Seven joint drives in a walking robot end in a planetary gear stage. This part collects the force of its three planets and turns with the joint.

- Datum: front face of the output bearing's inner ring, on the drive's axis. Depths run back.
- Bearing: crossed roller, 70 bore, 10 wide. Its inner ring is to be clamped between this part and the output flange, which lies on the datum. The ring that stands still begins at 77 diameter.
- Flange: spigot 34.03, 4 deep. On a 56 circle it has six 5.5 holes at 30, 90 ... 330 degrees, and two 6 m6 dowels at ±60 degrees that reach 6 deep.
- Planets: hardened pins with 11.03 seats, on a 56 circle at 0, 120 and 240 degrees. The planets run from 11.8 to 21.8 deep.
- Torque: 220 N m peak, both ways.
- Greased, sealed room.
- 1,050 a year.

The torque reaches three pins at 28 mm radius, so each carries 220 / (3 x 0.028) = 2.6 kN, centred 5.3 mm behind the part. With 11 mm of seat, the greatest pressure in a pin hole is about 22 + 128 = 150 MPa. 7075-T6 bears that at a third of steel's weight.

It is a ring, so I turn it, then drill and ream it. The 70 seat ends in a collar of 74 x 1.5 that backs the inner ring and stays 0.3 off the planets. The front face lies 0.05 under the datum, so the flange presses on the bearing ring and not on this part. The M5 threads run through the full thickness.

Spigot and dowels leave no play between them, so the dowel holes are reamed through flange and carrier together, and the two stay a pair. The thinnest place is 1.5 mm, between a pin hole and the bearing seat.

The part in build123d (millimetres):

```python
"""Large carrier. z = 0 is the drive's face that its link bolts to; the brief's datum lies at z = -1.5, and its depths run toward -Z."""

import math
from dataclasses import dataclass
from build123d import *

PIN_UNDER = 0.02
PIN_SLIP = 0.03  # where a link slides onto two or more of a drive's dowels, its holes are reamed so much over
LEAD = 0.4  # lead-in chamfer
PITCH = {2.5: 0.45, 3: 0.5, 4: 0.7, 5: 0.8, 6: 1.0}  # ISO 261 coarse threads


def polar(radius, angle, centre=(0, 0)):
    return centre[0] + radius * math.cos(math.radians(angle)), centre[1] + radius * math.sin(math.radians(angle))


def circle_of(diameter, count, start=0, centre=(0, 0)):
    return [polar(diameter / 2, start + k * 360 / count, centre) for k in range(count)]


def level(z, way=1):
    """The plane at height z, looking up or down; points on it keep their x, and looking down their y turns over."""
    return Plane((0, 0, z), x_dir=(1, 0, 0), z_dir=(0, 0, way))


def both(spots):
    """Spots and their mirror images about the first coordinate."""
    return [(way * spot[0], *spot[1:]) for spot in spots for way in (1, -1)]


def chamfered(corners):
    """A lathe outline of (diameter, z) or (diameter, z, chamfer) corners, as (radius, z) points."""
    points, plain = [], [Vector(c[0] / 2, c[1]) for c in corners]
    for k, corner in enumerate(corners):
        here, ends = plain[k], (plain[k - 1], plain[(k + 1) % len(plain)])
        points += [here + (end - here).normalized() * corner[2] for end in ends] if len(corner) > 2 else [here]
    return [(p.X, p.Y) for p in points]


def turned(corners, plane=Plane.XY, mode=Mode.ADD):
    """Revolves a lathe outline about the plane's normal."""
    with BuildSketch(Plane(plane.origin, x_dir=plane.x_dir, z_dir=-plane.y_dir)) as outline:
        with BuildLine():
            Polyline(*chamfered(corners), close=True)
        make_face()
    revolve(outline.sketch, Axis(plane.origin, plane.z_dir), mode=mode)


def holes(plane, spots, steps, point=False):
    """Holes into the face that plane lies on; steps are (diameter, depth), and point leaves a drill's tip."""
    if not spots:
        return
    corners, top = [(0, 0)], 0
    for diameter, depth in steps:
        corners, top = corners + [(diameter, -top), (diameter, -depth)], depth
    with BuildPart(mode=Mode.PRIVATE) as drill:
        turned(corners + [(0, -top - point * steps[-1][0] / 2 * math.tan(math.radians(20)))])
    add([plane.location * Pos(*spot) * drill.part for spot in spots], mode=Mode.SUBTRACT)


def tapped(plane, spots, size, depth, through=False):
    """Threads at their major diameter; a blind one is drilled two pitches deeper."""
    core = [] if through else [(size - PITCH[size], depth + 2 * PITCH[size])]
    holes(plane, spots, [(size, depth), *core], point=not through)


RING_TEETH, PLANETS = 84, 3
COLLAR = 1.5  # of the carrier, behind the output bearing
RUNNING_GAP = 0.5  # between faces that pass each other
END_PLAY, SHIM = 0.3, 0.2  # at each face of a planet, and the hardened shims behind the planets
SHIELD = 1.5  # thickness of the end shield's flange
BOARD = 1.6  # FR4
BOARD_ROOM = 3.4  # for the board's parts
COVER_WALL = 2
MOUNT_SCREWS, OUTPUT_SCREWS = 6, 6
OWN_SCREW_ANGLE = 90  # the two screws that close the drive, whose heads clock it in its link


@dataclass(frozen=True)
class Stage:
    sun: int
    planet: int

    ratio = property(lambda s: 1 + RING_TEETH / s.sun)
    centres = property(lambda s: (RING_TEETH - s.planet) / 2)  # in modules
    shift = property(lambda s: s.centres - (s.sun + s.planet) / 2)  # of the sun


FIRST, OUTPUT = Stage(18, 33), Stage(27, 28)


@dataclass(frozen=True)
class Connector:
    name: str
    socket: tuple  # along the lead, across, high
    plug: tuple
    pins: tuple  # x, y, hole: plus, minus and two signals


HYBRID = Connector("Large", (8, 17, 6), (14, 19, 8), ((0, -4.5, 3), (0, 4.5, 3), (-2.2, 0, 0.9), (2.2, 0, 0.9)))  # low 60 A power and signal connector


@dataclass(frozen=True)
class Drive:
    name: str
    family: str
    gears: str  # whose output stage and output bearing it has
    outside: float
    bolts: float  # bolt circle at both ends of the housing
    screw: float
    pilot: float
    cap: tuple  # z of the pilot's top and of the cap's back
    bearing: tuple  # crossed-roller bearing: bore, outside, width
    bearing_front: float
    flange: tuple  # output flange: diameter, height of its face
    output: tuple  # output face: pilot, bolt circle, screw, dowel
    dowels: tuple  # in that face: length, how far they stand out, angles
    case_dowels: int
    module: float
    ring: tuple  # ring gear: outside of the rim, thickness of the flange
    cage: tuple  # needle cage of an output planet: bore, outside, and its width, which is the teeth's
    pin: tuple  # its pin: shank, the shank's length, bore
    first_cage: tuple
    first: tuple  # first stage: width of the teeth, thickness of the carrier, length of the pins
    planet_holes: tuple  # lighten the first planets: circle, diameter, count
    rotor_bearing: tuple  # bore, outside, width
    bearing_span: float  # from the first rotor bearing to the second
    web: float  # of the rotor hub
    sun_bore: float  # of the output sun
    tube: float
    motor: tuple  # stator outside, air gap diameter, rotor bore, height of the end windings
    stack: float
    slots: int
    cover_screws: int
    connector: Connector
    socket_radius: float
    torque: tuple  # of the motor, rated and peak
    cable: float

    bearing_back = property(lambda d: d.bearing_front - d.bearing[2])
    carrier_back = property(lambda d: d.bearing_back - COLLAR)
    housing_front = property(lambda d: d.cap[1] - d.ring[1])
    planet_front = property(lambda d: d.carrier_back - END_PLAY)
    first_carrier_front = property(lambda d: d.planet_front - d.cage[2] - 2 * END_PLAY)
    first_front = property(lambda d: d.first_carrier_front - d.first[1] - END_PLAY)
    shield_front = property(lambda d: d.first_front - d.first[0] - END_PLAY)
    ring_back = property(lambda d: d.shield_front + 0.1)
    shield_floor = property(lambda d: d.first_front - d.first_cage[2] - END_PLAY - SHIM)
    boss_back = property(lambda d: d.shield_floor - d.bearing_span - d.rotor_bearing[2])
    stack_front = property(lambda d: d.shield_front - SHIELD - RUNNING_GAP - d.motor[3])
    stack_back = property(lambda d: d.stack_front - d.stack)
    board_front = property(lambda d: d.stack_back - d.motor[3] - 1)
    board_back = property(lambda d: d.board_front - BOARD)
    housing_back = property(lambda d: d.board_back - BOARD_ROOM + COVER_WALL)
    rim_back = property(lambda d: d.housing_back - COVER_WALL)
    back = property(lambda d: d.rim_back - COVER_WALL)
    board = property(lambda d: d.motor[0] + 2)
    board_bore = property(lambda d: d.tube + 2)
    mount_spots = property(lambda d: circle_of(d.bolts, MOUNT_SCREWS))
    own_spots = property(lambda d: circle_of(d.bolts, 2, OWN_SCREW_ANGLE))
    case_dowel_spots = property(lambda d: [polar(d.bolts / 2, angle) for angle in (30, 210, 150, 330)[:d.case_dowels]])
    cover_spots = property(lambda d: circle_of(d.bolts, d.cover_screws, 180 / d.cover_screws))
    output_spots = property(lambda d: circle_of(d.output[1], OUTPUT_SCREWS, 30))
    dowel_spots = property(lambda d: [polar(d.output[1] / 2, angle) for angle in d.dowels[2]])
    dowel_hole = property(lambda d: d.output[3] + PIN_SLIP * (len(d.dowel_spots) > 1))  # in the next link
    dowel_end = property(lambda d: d.flange[1] + d.dowels[1] - d.dowels[0])
    planet_spots = property(lambda d: circle_of(2 * d.module * OUTPUT.centres, PLANETS))
    first_spots = property(lambda d: circle_of(2 * d.module * FIRST.centres, PLANETS))
    lead_spots = property(lambda d: [polar(d.motor[1] / 2 + 3.5, 180 + 30 * k) for k in (-1, 0, 1)])
    sensor_spots = property(lambda d: both([(1.3, d.motor[1] / 2 + 3.5)]))  # as the board sees them


HIP = Drive("Hip", "Large", "Large", outside=107, bolts=100, screw=4, pilot=90, cap=(3, -13), bearing=(70, 90, 10), bearing_front=-1.5, flange=(75, 10), output=(40, 56, 5, 6),
            dowels=(22, 4.5, (60, -60)), case_dowels=4, module=1, ring=(92, 2.5), cage=(14, 18, 10), pin=(11, 11, 6), first_cage=(8, 11, 8), first=(5, 3.5, 12), planet_holes=(21, 5, 8),
            rotor_bearing=(15, 24, 5), bearing_span=7, web=2, sun_bore=19, tube=11, motor=(92, 70, 60, 4), stack=18, slots=24,
            cover_screws=4, connector=HYBRID, socket_radius=37, torque=(3, 10.2), cable=7)


def carrier_bore(d):
    return d.output[0] - 6


def carrier_outline(d):
    seat, front = d.bearing[0], d.bearing_front - 0.05
    return [(carrier_bore(d), front, LEAD), (seat, front, LEAD), (seat, d.bearing_back), (seat + 4, d.bearing_back), (seat + 4, d.carrier_back), (carrier_bore(d), d.carrier_back)]


d = HIP

front, thick = level(d.bearing_front), d.bearing_front - d.carrier_back
with BuildPart() as part:
    turned(carrier_outline(d))
    holes(front, d.dowel_spots, [(d.output[3] - PIN_UNDER, d.bearing_front - d.dowel_end + 0.5)], point=True)
    holes(front, d.planet_spots, [(d.pin[0], thick)])
    tapped(front, d.output_spots, d.output[2], thick, through=True)

result = part.part
```
